Three ports of a vacuum chamber carry ISO-K200 flanges: one for lamp power, one for the vent valve, one spare. Each flange needs a neck that joins it to the chamber's wall.

- The wall is stainless, 15 or 20 thick, with a hole of 219.4. The neck starts flush with the wall's inside.
- The flange's face stands 380 from there. Its back has a socket 219.4 across, which ends 8 mm behind the face on a lip with a bore of 213.
- The neck must not narrow that bore.
- Atmosphere outside, below 2 x 10^-4 Pa inside, bake at 100 °C.
- The vent valve hangs level on one of the necks and weighs 16 kg.
- Three a year.

What could fail here is the round shape itself, since the air tries to crush the tube. Even a very long tube with a wall of 3 on 219 outside collapses only at about 2 x 200 000 / 0.91 x (3 / 216)³ = 1.2 MPa, nearly twelve times atmosphere. This one is short and held at both ends, so it stands more. More than 3 would narrow the bore of 213.

The length is 372: from the inside of the wall to the flange's lip, 8 short of the face. Both ends are square and plain. One sits in the wall's hole and the other in the socket, each with 0.4 of play, so the parts locate each other for welding.

For three pieces I roll 304L sheet and weld the seam. The steel is the same as the wall's, and it stays bare toward the vacuum. Only the outside is painted.

CAD program (OpenSCAD, mm):

```openscad
// Nozzle dn200.

$fn = 256;

// ISO-K200
bore = 213;
tube = 219;
port_out = 380;
land = 8;

eps = 0.01;

// A tube along z.
module tube(d, wall, length) {
    difference() {
        cylinder(d = d, h = length);
        translate([0, 0, -eps])
            cylinder(d = d - 2 * wall, h = length + 2 * eps);
    }
}

tube(tube, (tube - bore) / 2, port_out - land);
```
